- Ends the swing of a robot's forearm at 165° either way from straight. It is fixed to the upper arm, on the side toward the shoulder.
- Datum: elbow axis, lower face of the elbow bearing; depths are measured downward.
- Seat: the bearing's outer ring, from radius 33.3 to 47.5. Two of its screw holes are free, at radius 41.5 and ±22.5° from the line to the shoulder. They have 8 mm counterbores 4.4 deep, with M4 threads beyond.
- The forearm's steel finger is 4 mm wide, reaches radius 47 and sweeps depths 3 to 12.5.
- A toothed pulley of radius 41 turns from depth 12.5 down.
- A belt drive is lowered past at radius 53.
- A polyurethane pad, 13 × 9.5 mm and 7 thick, cushions each side.
- Overrun: 2.5 J, about 2.4 kN at radius 40.
- 300 a year, indoors.

With only 12.5 mm of depth for a blow of 2.4 kN, I choose steel. I mill it from 42CrMo4 and harden it to 45 HRC.

A 2.5 mm foot lies on the bearing ring, 0.5 mm above the finger's path. From it a tongue stands down to depth 12, just short of the pulley. Its flanks slope at 15°, parallel to the finger at contact, so each pad is pressed flat.

The slope makes the tongue thin at its tip, so a curved rib outside the finger's path ties it to the foot. If the rib alone held it, the stress at the root would be 2,400 × 9.3 / (12 × 7.9² / 6) = 179 MPa, well within this steel.

Two 7.9 mm spigots drop into the counterbores and take the shear, about 1.2 kN each, so the M4 screws only clamp the foot down against tilting. Their heads are countersunk to leave the finger's path free. The outer edge, at radius 52.5, lets the drive pass.

The model, in FreeCAD:

```python
"""Elbow stop. Sits in two screw holes of the elbow bearing. The flanks of its tongue lie as the finger's do when they meet, and carry a pad each.

Drawn upside down: z is the depth below the bearing's lower face, and x points from the elbow axis to the shoulder."""

import math
import FreeCAD as App
import Part
from FreeCAD import Vector

ELBOW_RANGE = 164
CLEAR = {3: 3.4, 4: 4.5, 5: 5.5, 6: 6.6, 8: 9}
SPOT = {3: 6.5, 4: 8, 5: 9.5, 6: 11, 8: 15}  # counterbores
SPIGOT_L = 4
STOP_OVER = 1  # the finger meets a pad so many degrees past ELBOW_RANGE
SMALL_RING = dict(d=35, od=95, b=15, pitch=66, pci=45, pco=83, m=4, sink=4.4, turn=22.5)
DOG_W = 4
STOP_FOOT, STOP_RIB, STOP_ARC, STOP_T, STOP_H, STOP_TIP, STOP_BLEND = 36, (49.5, 52.5), 32, 2.5, 12, 37, 2  # the elbow's stop; the drive's wheel passes behind it
ELBOW_PAD = (13, 7, 9.5)


def polar(r, angle):
    return Vector(r * math.cos(math.radians(angle)), r * math.sin(math.radians(angle)), 0)


def countersunk(places, m, z, depth):
    """Cutters for countersunk holes that go down from level z."""
    r = 1.12 * m  # ISO 10642
    sink = r - CLEAR[m] / 2
    cutters = []
    for p in places:
        cutters.append(Part.makeCylinder(CLEAR[m] / 2, depth, Vector(p.x, p.y, z - depth)))
        cutters.append(Part.makeCone(CLEAR[m] / 2, r, sink, Vector(p.x, p.y, z - sink)))
    return cutters


def slab(face, z0, z1):
    """Extrudes a flat face between two levels."""
    return face.translated(Vector(0, 0, z0)).extrude(Vector(0, 0, z1 - z0))


def drum(r, z0, z1, at):
    return Part.makeCylinder(r, z1 - z0, Vector(at.x, at.y, z0))


def sector(r0, r1, start, sweep):
    a, b, c = start, start + sweep / 2, start + sweep
    return Part.Face(Part.Wire([
        Part.Arc(polar(r0, a), polar(r0, b), polar(r0, c)).toShape(),
        Part.LineSegment(polar(r0, c), polar(r1, c)).toShape(),
        Part.Arc(polar(r1, c), polar(r1, b), polar(r1, a)).toShape(),
        Part.LineSegment(polar(r1, a), polar(r0, a)).toShape(),
    ]))


STOP_SCREWS = [polar(SMALL_RING["pco"] / 2, side * SMALL_RING["turn"]) for side in (-1, 1)]
TONGUE_ANGLE = 180 - ELBOW_RANGE - STOP_OVER

slope = math.radians(TONGUE_ANGLE)
flank = [(x, x * math.tan(slope) - (DOG_W / 2 + ELBOW_PAD[1]) / math.cos(slope)) for x in (STOP_TIP, sum(STOP_RIB) / 2)]

foot = slab(sector(STOP_FOOT, STOP_RIB[1], -STOP_ARC, 2 * STOP_ARC), 0, STOP_T)

rib = slab(sector(*STOP_RIB, -STOP_ARC, 2 * STOP_ARC), 0, STOP_H)
points = [Vector(x, -y, 0) for x, y in flank] + [Vector(x, y, 0) for x, y in flank[::-1]]
tongue = slab(Part.Face(Part.makePolygon(points + points[:1])), 0, STOP_H)
tongue = rib.fuse(tongue).removeSplitter()

# the upright edges where the flanks run into the rib
inner_corners = []
for e in tongue.Edges:
    c = e.CenterOfMass
    if abs(c.z - STOP_H / 2) < 1e-3 and abs(math.hypot(c.x, c.y) - STOP_RIB[0]) < 1e-3 and abs(c.y) < flank[1][1]:
        inner_corners.append(e)
tongue = tongue.makeFillet(STOP_BLEND, inner_corners)

spigots = [drum(SPOT[4] / 2 - 0.05, -SPIGOT_L, 0, at) for at in STOP_SCREWS]
stop = foot.multiFuse([tongue] + spigots).removeSplitter()
stop = stop.cut(countersunk(STOP_SCREWS, 4, STOP_T, STOP_H))

result = stop
Part.show(result)
```
